Behind a panel of hand levers sit small air valves and their tubes, and this part protects them from knocks and sheet edges; there are two panels on a machine, so 120 a year. The panel is 126.4 mm wide, and its two ends, 206 mm apart over their outer faces, are bent up 53.5 mm behind its back face and hold the air conduits. Four arms, 24 mm wide and flush with the back face, run from its long edges to the handle, 67 mm either side of the middle; the part's sides must end above them. Two standoffs with M4 threads rise 55 mm from the back face on the centreline, 84 mm either side of the middle, and the part must come off without a single tube being undone.

Since the conduits pass through the panel's own ends, the part needs no end walls. It becomes a plain channel: a back and two long sides, which lifts away and leaves every tube where it is.

The channel is 130 mm wide outside. In 1.52 mm sheet that leaves 0.3 mm on each side of the panel, close enough to keep fingers and chips out. Between the back and each bent end a slit of 1.5 mm stays open, which stops fingers but lets small chips in. It is 206 mm long, to cover both bent ends. The back rests on the standoffs, and the sides reach down to the panel's back face.

Two 4.5 mm holes take the M4 screws. DC01 bends sharply without cracking, and the two folds make this thin sheet stiff against knocks. The blank is laser cut, bent twice and painted; there is nothing to weld.

CAD program (CadQuery, mm):

```python
"""Control cover, lying on its back: z = 0 is the back's outer face, and the sides rise to the panel's back face at z = 56.52."""

import cadquery as cq

T1 = 1.52
CLEAR = {4: 4.5, 5: 5.5, 6: 6.6, 8: 9, 10: 11, 12: 13.5, 16: 18}
BOX_H = 206
BOX_DEEP = 55
BOX_W = 130
STANDOFF_HOLES = [(0, -84), (0, 84)]

inside = (
    cq.Workplane("XY", origin=(0, 0, T1))
    .box(BOX_W - 2 * T1, BOX_H, BOX_DEEP, centered=(True, True, False))
    .edges("|Y and <Z")
    .fillet(T1)
)

cover = (
    cq.Workplane("XY")
    .box(BOX_W, BOX_H, BOX_DEEP + T1, centered=(True, True, False))
    .edges("|Y and <Z")
    .fillet(2 * T1)
    .cut(inside)
    .faces("<Z")
    .workplane(origin=(0, 0, 0))
    .pushPoints(STANDOFF_HOLES)
    .hole(CLEAR[4])
)

result = cover
```
